At each end of every stator tooth in a servo motor, the winding must turn round without touching iron or slipping off; with two to a tooth and twelve teeth, that makes 240,000 a year. Seen from the shaft's axis, the tooth is 3.4 mm wide from 14.2 to 20.9 mm out, its shoe ends at a 13 mm bore radius that must stay clear, and 45 turns of 0.5 mm wire build up to 3.4 mm deep at the outer end. A slot liner 0.2 mm thick covers each flank of the tooth and runs on 1.5 mm past the iron, beside the part. A retaining ring, from 22.15 to 23.5 mm radius, presses the part down 0.8 mm above the iron, with a 1.05 mm peg at 22.7 mm passing into the tooth, at one end of the stator a flat circuit board rests on top clear of the coil, and everything is potted and runs near 130 °C.

The part is a small insulating bobbin end, needed by the hundred thousand, so it is moulded. PBT-GF30 is stiff enough for thin flanges and stands the heat.

A saddle 2.5 mm high carries the wire over the iron. Its top edges are rounded to 1 mm, so the wire is not bent over a sharp corner. It is a little narrower than the tooth, so it never stands proud of the flanks. It is cored from below to walls of about 0.85 mm, which avoids sink marks.

Two flanges keep the turns in place. They are 6.5 mm high: saddle and coil reach 2.5 + 3.4 = 5.9 mm, so the board rests on the caps and not on the wire. The inner flange stays just over 0.1 mm outside the bore.

A flat ear 0.8 mm thick reaches under the retaining ring. Its fork, 1.3 mm wide and open outward, straddles the peg. Square corners on the outer flange would reach 22.11 mm from the shaft's axis and clear the ring by only 0.04 mm, less than the two mouldings may vary, so the ring could catch on them. The flange's outer face is therefore trimmed to a radius of 21.95 mm about that axis; this gives 0.2 mm of room and leaves the corners 0.68 mm thick at the foot. All walls draw off the face that lies on the tooth.

CAD program (OpenSCAD, mm):

```openscad
// End cap.

$fn = 96;
eps = 0.01;
sheet = 0.001;  // thickness of the end sections that a drafted body is hulled from

CORE_DRAFT = 3;
STATOR_BORE = 26;
TOOTH_W = 3.4;
YOKE_AT_R = 20.9;
SHOE_ROOT_R = 14.2;
SHOE_TIP = [13.6, 3];
SHOE_W = 5.6;
PEG_AT_R = 22.7;
PEG_HOLE = 1.2;
CAP_H = 6.5;
CAP_WALL = 0.85;
CAP_W = 8;
SADDLE_H = 2.5;
SADDLE_R = 1;
EAR_T = 0.8;
CAP_DRAFT = 0.6;
CAP_CHAMFER = 2;
RING_OD = 47;
CAP_R = 21.95;  // keeps the outer flange's corners 0.2 inside the retaining ring

inner = STATOR_BORE / 2 + 0.2;
outer = YOKE_AT_R + CAP_WALL;

function lean(height, draft) = height * tan(draft);

// A convex outline extruded upwards; it narrows with a positive draft.
module drafted(height, draft) {
    hull() {
        linear_extrude(sheet) children();
        translate([0, 0, height - sheet])
            linear_extrude(sheet) offset(r = -lean(height, draft)) children();
    }
}

module drafted_slot(centres, r, height, draft) {
    hull()
        for (x = [-centres / 2, centres / 2])
            translate([x, 0, 0])
                cylinder(h = height, r1 = r, r2 = r - lean(height, draft));
}

// The saddle is cored out from below.
module end_cap_core() {
    length = YOKE_AT_R - SHOE_ROOT_R - 0.4;
    width = TOOTH_W - 2 * CAP_WALL;
    translate([(YOKE_AT_R + SHOE_ROOT_R) / 2, 0, -eps])
        drafted_slot(length - width, width / 2, SADDLE_H - CAP_WALL + eps, CORE_DRAFT);
}

module outer_flange() {
    c = CAP_CHAMFER;
    l = lean(c, CAP_DRAFT);
    difference() {
        drafted(CAP_H, CAP_DRAFT)
            translate([YOKE_AT_R, -CAP_W / 2]) square([CAP_WALL, CAP_W]);
        // chamfers on the upper corners
        for (s = [0, 1])
            mirror([0, s, 0])
                translate([YOKE_AT_R - eps, CAP_W / 2 - lean(CAP_H, CAP_DRAFT), CAP_H])
                    rotate([90, 0, 90])
                        linear_extrude(CAP_WALL + 2 * eps)
                            polygon([[-2 * c - l, c], [c + 2 * l, -2 * c], [c + 2 * l, c]]);
    }
}

module inner_flange() {
    side = [
        [inner - 0.25, SHOE_W / 2 - 0.3],
        [SHOE_TIP[0] + 0.15, SHOE_W / 2 - 0.15],
        [SHOE_ROOT_R, TOOTH_W / 2 - 0.1]
    ];
    front = 2 * side[0] - side[1];     // the flank, run on past the bore face
    tip = 2 * side[0] - [inner, 0];    // the bore face, run on past the flank
    difference() {
        drafted(CAP_H, CAP_DRAFT)
            polygon([
                [front[0], -front[1]], [side[1][0], -side[1][1]], [side[2][0], -side[2][1]],
                side[2], side[1], front
            ]);
        // the shallow V of the bore face
        translate([0, 0, -eps])
            drafted(CAP_H + 2 * eps, -CAP_DRAFT)
                polygon([
                    [inner, 0], tip, [inner - 2, tip[1]],
                    [inner - 2, -tip[1]], [tip[0], -tip[1]]
                ]);
    }
}

module saddle() {
    flank = TOOTH_W / 2 - 0.02;
    round_at = flank - lean(SADDLE_H - SADDLE_R, CAP_DRAFT) - SADDLE_R / cos(CAP_DRAFT);
    translate([SHOE_ROOT_R - 0.4, 0, 0])
        rotate([90, 0, 90])
            linear_extrude(YOKE_AT_R - SHOE_ROOT_R + 0.8)
                hull() {
                    polygon([[-flank, 0], [flank, 0], [0, SADDLE_R]]);
                    for (x = [-round_at, round_at])
                        translate([x, SADDLE_H - SADDLE_R]) circle(SADDLE_R);
                }
}

// a forked ear lies under the retaining ring, astride its peg
module ear() {
    difference() {
        drafted(EAR_T, CAP_DRAFT)
            translate([outer - 0.4, -TOOTH_W / 2])
                square([RING_OD / 2 - outer + 0.2, TOOTH_W]);
        translate([PEG_AT_R + 1, 0, -eps])
            drafted_slot(2, (PEG_HOLE + 0.1) / 2, EAR_T + 2 * eps, -CAP_DRAFT);
    }
}

union() {
    difference() {
        union() {
            // the two flanges that keep the turns on the tooth
            inner_flange();
            intersection() {
                outer_flange();
                // trims the outer flange's corners
                cylinder(h = CAP_H, r1 = CAP_R, r2 = CAP_R - lean(CAP_H, CAP_DRAFT), $fn = 360);
            }
            saddle();
        }
        end_cap_core();
    }
    ear();
}
```
